The belly of a small unmanned flying wing's centre body; 150 are needed a year. Positions are x from the centre plane and y from the nose, in mm.

- Outer face: the supplied aerodynamic surface, below the chord plane, from the nose joint at y 145 to the open tail at y 812 and out to the fins' inner faces at x ±246. It is deepest, about 64, near y 240.
- It is bonded to an upper half at the chord plane and to a frame inside.
- A launch-hook foot, 26 wide, comes through from y 160 to 212.
- A foam landing pad, about 75 wide, is bonded to the outer face from y 250 to 550. Two keels of the frame, at x ±25.5, take its push through the wall as far as y 452.
- Keys or screwdrivers reach screws at (±26, 166) and (±225, 505).
- An airspeed probe's sleeve, 6.4 wide, enters the leading edge at x 162 and ends at y 316.
- Aerial leads pass at (±224, 650).
- Cooling air for an 800 W motor enters near y 690.
- Rain must leave at the lowest point.
- The outside must be smooth; low mass matters.

The surface is large, shallow and doubly curved, and its outside matters most. I form it from ABS sheet in a hollow tool, so the outer face takes the tool's finish, then rout and paint it. It parts at the chord plane and widens toward that edge, so it draws without undercuts.

The wall is 1.1 mm. The bonded frame gives the stiffness, and a thicker sheet would add mass.

All openings are routed from one direction. The hook's foot gets 0.25 mm of play all round. The forward screws have 7 mm holes. The rear screws and aerial leads have 6 mm ones, and three 6 mm drains sit at y 244, where the belly is deepest, at x 0 and ±60. Two slots of 12 × 50 mm at x ±27 give about 1,140 mm² for cooling air. The side edges stop 0.15 mm short of the fins' faces.

The middle drain empties only the bay between the frame's longerons, at x ±53 to 56, and ahead of its bulkhead at y 452. That bulkhead is bonded across the belly, and rain behind it would stand about 22 mm deep before it spilled through the cable openings. I ask the frame's designer for a notch 6 mm wide and 6 mm high in its lower edge, at x 0, before the frame is bonded in.

The longerons are bonded along the belly too, and rain outside them would stand about 24 mm deep before it reached their windows. The two outer drains let it out. They are clear of the pad, but only 1 mm from the longerons, so surplus glue is wiped off there.

The keels end at the bulkhead, so the pad's last 98 mm pushes on the 1.1 mm wall alone, and a landing can break it in there. The frame must back the wall as far as y 550, but the parachute's liner stands on the belly from about y 513 to 562 and leaves no room for longer keels. I ask the frame's designer for two cross-ribs of 4 mm plywood instead, bonded to the wall and both longerons, each with the same notch for rain. One starts at y 506 and is 40 mm deep, and the cables must rise over it. The other starts at y 563 and is 18 mm deep, up to the frame's rear floor. The liner would still hold back about 4 mm of rain behind it, so I ask its designer for a groove 6 mm wide and 2 mm high along its underside, at x 0. The wall then spans at most 53 mm, against 48 mm between the keels.

The pad stops 92 J in 15 mm, so it pushes with about 6.1 kN on average. Its flat sole is 226 mm long, and about 2.7 kN falls on the last 98 mm. The frame has neither the notch nor the ribs yet, nor the liner its groove, and until a drop on the pad shows that ribs and wall bear this, it stays the belly's weak spot.

CAD program (CadQuery, mm):

```python
"""Lower shell."""

import math
import cadquery as cq

UP, DOWN = 1, -1
LEFT, RIGHT = 1, -1
TIP_X = 1025
ROOT_X = 246
REFLEX, REFLEX_X = 0.5, (160, 280)  # the section's tail is swept up, from nothing to all between these stations
SEAM_Y, TAIL_Y = 145, 812
EDGE = 0.6  # half the trailing edge
RIM = 0.09  # half the bond line between upper and lower skin
SHELL = 1.1
WING = (  # x, leading edge, trailing edge, height above and below the chord
    (0, 120, 745, 34, 24), (60, 190, 716, 33, 23), (90, 232, 704, 31, 21), (130, 280, 695, 28, 18), (180, 318, 688, 25, 15.5),
    (245, 353, 684, 23, 14), (300, 359, 682, 22, 13.5), (360, 349, 678, 22, 13.5), (430, 343, 675, 22, 13.5), (510, 367, 683, 21, 13),
    (690, 439, 708, 17.5, 11), (870, 521, 734, 14, 9), (940, 560, 743, 12, 7.8), (985, 604, 748, 9.2, 6.2), (1010, 652, 750, 6.2, 4.5),
    (1019, 684, 751, 4, 3.1), (TIP_X, 722, 751, 1.6, 1.5))
POD = (  # y, half width, height above and below the chord
    (40, 62, 36, 52), (106, 72, 45, 58), (SEAM_Y, 77, 51, 61), (240, 85, 60, 64), (322, 86, 63, 63), (415, 83, 64, 59), (508, 77, 61, 53),
    (590, 69, 57, 46), (672, 59, 51, 39), (740, 48, 45, 33), (TAIL_Y, 33, 36, 26), (890, 20, 27, 19))
SHOULDER = {UP: 2.5, DOWN: 3.2}  # fullness of the pod's section
BLEND = 1100  # fillet between pod and wing, in mm2 of squared height
FRONT_Y = 154
STUB_RIB_X = 150
LOCK = (505, 3)
LOCK_GROOVE_X = 225
HOOK_SEAT = (13, FRONT_Y + 6, 212)  # half width, from y, to y of the block's foot, which comes through the belly
COAX_HOLE, DRAIN_Y = (224, 650), 244  # rain leaves at the belly's lowest point
DRAIN_X = (-60, 0, 60)  # the outer two empty the room outside the longerons
VENT = (27, 690, 12, 50)  # x, y, width, length of the cooling inlets
PROBE_X = 162
PROBE_NOTCH = (6.6, 316)
NOSE_SCREW = (26, 166)


def slopes(rows):
    """Slopes at the rows of the natural cubic spline through each column."""
    steps = [b[0] - a[0] for a, b in zip(rows, rows[1:])]
    left, right = [0, *(1 / h for h in steps)], [*(1 / h for h in steps), 0]
    columns = []
    for values in list(zip(*rows))[1:]:
        rise = [0, *(3 * (b - a) / h ** 2 for a, b, h in zip(values, values[1:], steps)), 0]
        found = [0.0] * (len(rows) + 1)
        for _ in range(40):
            for k in range(len(rows)):
                found[k] = (rise[k] + rise[k + 1] - left[k] * found[k - 1] - right[k] * found[k + 1]) / (2 * (left[k] + right[k]))
        columns.append(found)
    return list(zip(*columns))


SLOPES = {rows: slopes(rows) for rows in (WING, POD)}


def row(rows, s):
    """The table's values at s."""
    k = min(max(sum(r[0] < s for r in rows) - 1, 0), len(rows) - 2)
    h = rows[k + 1][0] - rows[k][0]
    t = (s - rows[k][0]) / h
    return [(1 + 2 * t) * (1 - t) ** 2 * a + t * (1 - t) ** 2 * h * p + t * t * (3 - 2 * t) * b + t * t * (t - 1) * h * q
            for a, b, p, q in zip(rows[k][1:], rows[k + 1][1:], *SLOPES[rows][k:k + 2])]


def square(x, y, side):
    """The squared height of the skin, negative outside the plan: a reflexed aerofoil that is filleted into the pod."""
    x = abs(x)
    nose, tail, above, below = row(WING, x)
    u = (y - nose) / (tail - nose)
    v = min(max(u, 0), 1)
    crest = 3.09 * above * (1 - 0.55 * v)
    ramp = min(max((x - REFLEX_X[0]) / (REFLEX_X[1] - REFLEX_X[0]), 0), 1)
    reflex = 1 - side * REFLEX * ramp ** 2 * (3 - 2 * ramp) * v ** 2
    wing = u * ((crest * reflex * (1 - v)) ** 2 + EDGE ** 2) if u < 1 else EDGE ** 2 - 1.5 * (y - tail) ** 2 - 0.3 * (y - tail)
    wing_ratio = (2.6 * below / crest) ** 2
    if x > STUB_RIB_X:
        return wing if side == UP else wing * wing_ratio
    half, top, bottom = row(POD, y)
    q = x / half + 1e-7
    pod = top ** 2 * (1 - q ** SHOULDER[UP] - max((SEAM_Y - 10 - y) / 70, (y - TAIL_Y + 6) / 50, 0) ** 3)
    pod_ratio = (bottom / top) ** 2 * (1 - q ** SHOULDER[DOWN]) / (1 - q ** SHOULDER[UP])
    reach = BLEND + max(wing, 0)
    near = max(1 - abs(pod - wing) / reach, 0)
    share = 1 - near ** 2 / 2 if pod > wing else near ** 2 / 2
    upper = max(pod, wing) + reach / 6 * near ** 3
    return upper if side == UP else upper * (share * pod_ratio + (1 - share) * wing_ratio)


def height(x, y, side=UP):
    return math.sqrt(max(square(x, y, side), 0))


def lean(x, y, side):
    """The skin's outward normal, not scaled."""
    d = 0.01
    return cq.Vector((square(x - d, y, side) - square(x + d, y, side)) / (2 * d), (square(x, y - d, side) - square(x, y + d, side)) / (2 * d), 2 * height(x, y, side))


def limit(test, inside, outside):
    """The last value between inside and outside that passes the test."""
    for _ in range(26):
        middle = (inside + outside) / 2
        inside, outside = (middle, outside) if test(middle) else (inside, middle)
    return inside


def steps(a, b, count):
    return [a + (b - a) * k / count for k in range(count + 1)]


def crowded(a, b, count):
    """Steps from a to b that close up toward both ends."""
    first, last = math.cos(0.03), math.cos(0.96 * math.pi)
    return [a + (b - a) * (first - math.cos(t)) / (first - last) for t in steps(0.03, 0.96 * math.pi, count)]


def chord_ends(x, test):
    nose, tail = row(WING, abs(x))[:2]
    return [limit(test, nose + 0.3 * (tail - nose), outside) for outside in (POD[0][0], POD[-1][0])]


def stations(first, last, count, weight):
    """Span stations at even steps along the plan's edges."""
    xs = steps(first, last, 500)
    ends = [chord_ends(x, lambda y: square(x, y, UP) > EDGE ** 2) for x in xs]
    run = [0]
    for a, b in zip(ends, ends[1:]):
        run.append(run[-1] + math.hypot(xs[1] - xs[0], weight * (b[0] - a[0]), 2 * weight * (b[1] - a[1])))
    spots = [(min(sum(r <= s for r in run) - 1, 499), s) for s in steps(0, run[-1], count)]
    return [xs[k] + (xs[1] - xs[0]) * (s - run[k]) / (run[k + 1] - run[k]) for k, s in spots]


def aerofoil(x, side, depth, count, flat):
    """Half of the section at x, depth under the skin."""
    least = EDGE ** 2 if depth <= 0 else 0
    ends = chord_ends(x, lambda y: square(x, y, side) > least and lean(x, y, side).Length > 2 * depth)
    points = [cq.Vector(x, y, height(x, y, side)) - lean(x, y, side).normalized() * depth for y in crowded(*ends, count)]
    points = [cq.Vector(points[0].x if flat else p.x, p.y, side * p.z if 0 < k < count or depth <= 0 else 0) for k, p in enumerate(points)]
    a, b = points[0], points[-1]
    corners = [b, a] if depth > 0 else [b, cq.Vector(b.x, b.y + 0.2, -2 * side), cq.Vector(a.x, a.y - 0.2, -2 * side), a]
    return cq.Wire.assembleEdges([
        cq.Edge.makeSpline(points, parameters=list(range(count + 1))),
        *(cq.Edge.makeLine(p, q) for p, q in zip(corners, corners[1:])),
    ])


def centre_form(side, depth=0):
    """Upper or lower half of the centre body, running on past its trim lines."""
    half = stations(0, 290, 48, 0.6)
    xs = [-x for x in half[:0:-1]] + half
    return cq.Solid.makeLoft([aerofoil(x, side, depth, 56, x in (xs[0], xs[-1])) for x in xs])


def probe_notch():
    width, end = PROBE_NOTCH
    return (
        cq.Workplane("XY")
        .moveTo(PROBE_X, (296 + end) / 2)
        .rect(width, end - 296)
        .extrude(-80)
        .edges("|Z and >Y")
        .fillet(width / 2 - 0.1)
    )


def hook_seat(play=0):
    half, y0, y1 = HOOK_SEAT
    return (
        cq.Workplane("XY")
        .moveTo(0, (y0 + y1) / 2)
        .rect(2 * (half + play), y1 - y0 + 2 * play)
        .extrude(-80)
        .edges("|Z")
        .fillet(3 + play)
    )


side = DOWN

trim = (
    cq.Workplane("XY")
    .workplane(offset=-RIM)
    .moveTo(0, (SEAM_Y + 0.15 + TAIL_Y) / 2)
    .rect(2 * (ROOT_X - 0.15), TAIL_Y - SEAM_Y - 0.15)
    .extrude(RIM - 80)
)

vents = (
    cq.Workplane("XY")
    .pushPoints([(s * VENT[0], VENT[1]) for s in (LEFT, RIGHT)])
    .slot2D(VENT[3], VENT[2], 90)
    .extrude(-80)
)

holes = (
    cq.Workplane("XY")
    .pushPoints([(x, DRAIN_Y) for x in DRAIN_X]
                + [(s * x, y) for x, y in (COAX_HOLE, (LOCK_GROOVE_X, LOCK[0])) for s in (LEFT, RIGHT)])
    .circle(3)
    .extrude(-80)
)

nose_screws = (
    cq.Workplane("XY")
    .pushPoints([(s * NOSE_SCREW[0], NOSE_SCREW[1]) for s in (LEFT, RIGHT)])
    .circle(3.5)
    .extrude(-80)
)

result = (
    cq.Workplane(obj=centre_form(side))
    .intersect(trim)
    .cut(cq.Workplane(obj=centre_form(side, SHELL)))
    .cut(probe_notch())
    .cut(hook_seat(0.25))
    .cut(vents)
    .cut(holes)
    .cut(nose_screws)
)
```
